A robot's track chain has 8 mm pitch, round knuckles of 2 mm radius, and two rows of windows 3.4 mm wide, 30 mm apart; this disc meshes with one row, eighteen links to the turn, with a partner disc 28 mm away on the other. Its centre must fit either a flanged bearing of 9 mm outside diameter or a hub's 8.9 mm pilot, and the hexagonal M3 pillars to its partner, 4.7 mm across flats, must pass between a 15 mm hub and guide horns that reach in to a radius of 14.7 mm. One tooth may take the track's full 26 N, grit is normal, and 6,000 are needed a year.

One disc serves both centres, and 6,000 a year with eighteen teeth each favour a die over cutting. It is stamped from 2 mm 5052 aluminium and anodised. The sheet leaves 0.7 mm on each side in the 3.4 mm windows.

Eighteen links of 8 mm give a pitch radius of 4 / sin 10° = 23.04 mm. The seats between the teeth have a radius of 2.1 mm, so a 2 mm knuckle drops in freely. The tips reach 50 mm diameter. With 26 N at the tip, 3 mm above a root 4 mm wide, a tooth sees about 15 MPa.

The centre is reamed to 9.02 mm with a 0.3 mm lead-in. The three screw holes lie at 11 mm radius, where the pillars, however they are turned, clear the hub by at least 0.8 mm and the horns by about 1 mm. Three windows lighten the disc and leave 3.4 mm under the seats. Three small 2.5 mm holes lie further out.

The part in CadQuery (millimetres):

```python
"""Toothed disc."""

import math
import cadquery as cq

SHEET = 2  # the disc's thickness
M3_CLOSE = 3.2
LEAD_IN = 0.3
WINDOW_R = 1.5
WIDE_RING = 11
BEARING_D = 9
BEARING_SEAT = BEARING_D + 0.02  # a slip fit, bonded with retaining compound
PITCH = 8
TEETH, TIP_D, TIP_W, SEAT_R, SEAT_ARC = 18, 50, 1.4, 2.1, 62
PITCH_R = PITCH / 2 / math.sin(math.pi / TEETH)
TOOTHED_WINDOW = (12, 17.5, 60)
SPARE_RING, SPARE_D = 16.5, 2.5


def polar(radius, degrees):
    return radius * math.cos(math.radians(degrees)), radius * math.sin(math.radians(degrees))


def windows(inner, outer, arc):
    """Three curved windows, the first on the x axis."""
    window = (
        cq.Workplane("XY")
        .moveTo(*polar(inner, -arc / 2))
        .lineTo(*polar(outer, -arc / 2))
        .threePointArc((outer, 0), polar(outer, arc / 2))
        .lineTo(*polar(inner, arc / 2))
        .threePointArc((inner, 0), polar(inner, -arc / 2))
        .close()
        .extrude(SHEET)
        .edges("|Z")
        .fillet(WINDOW_R)
    )
    three = window
    for angle in (120, 240):
        three = three.union(window.rotate((0, 0, 0), (0, 0, 1), angle))
    return three


def toothed_blank():
    """A sprocket disc without its centre hole; a seat for a link's knuckle lies on the x axis."""
    step = 360 / TEETH
    tip = step / 2 - math.degrees(TIP_W / TIP_D)
    across, along = polar(SEAT_R, 180 - SEAT_ARC)
    seat_r, seat = math.hypot(PITCH_R + across, along), math.degrees(math.atan2(along, PITCH_R + across))
    outline = cq.Workplane("XY").moveTo(*polar(TIP_D / 2, -tip))
    for a in (k * step for k in range(TEETH)):
        outline = (
            outline.lineTo(*polar(seat_r, a - seat))
            .threePointArc(polar(PITCH_R - SEAT_R, a), polar(seat_r, a + seat))
            .lineTo(*polar(TIP_D / 2, a + tip))
        )
        if a < (TEETH - 1.5) * step:
            outline = outline.lineTo(*polar(TIP_D / 2, a + step - tip))
    return (
        outline.close()
        .extrude(SHEET)
        .edges("|Z")
        .filter(lambda e: math.hypot(e.Center().x, e.Center().y) > TIP_D / 2 - 0.01)
        .fillet(0.6)
        .cut(windows(*TOOTHED_WINDOW))
        .faces(">Z")
        .workplane(origin=(0, 0, SHEET))
        .polarArray(WIDE_RING, 60, 360, 3)
        .hole(M3_CLOSE)
        .polarArray(SPARE_RING, 60, 360, 3)
        .hole(SPARE_D)
    )


blank = toothed_blank()
disc = (
    blank.faces(">Z")
    .workplane(origin=(0, 0, SHEET))
    .pushPoints([(0, 0)])  # for an F684ZZ bearing, or for the hub's pilot
    .cskHole(BEARING_SEAT, BEARING_SEAT + 2 * LEAD_IN, 90)
)

result = disc
```
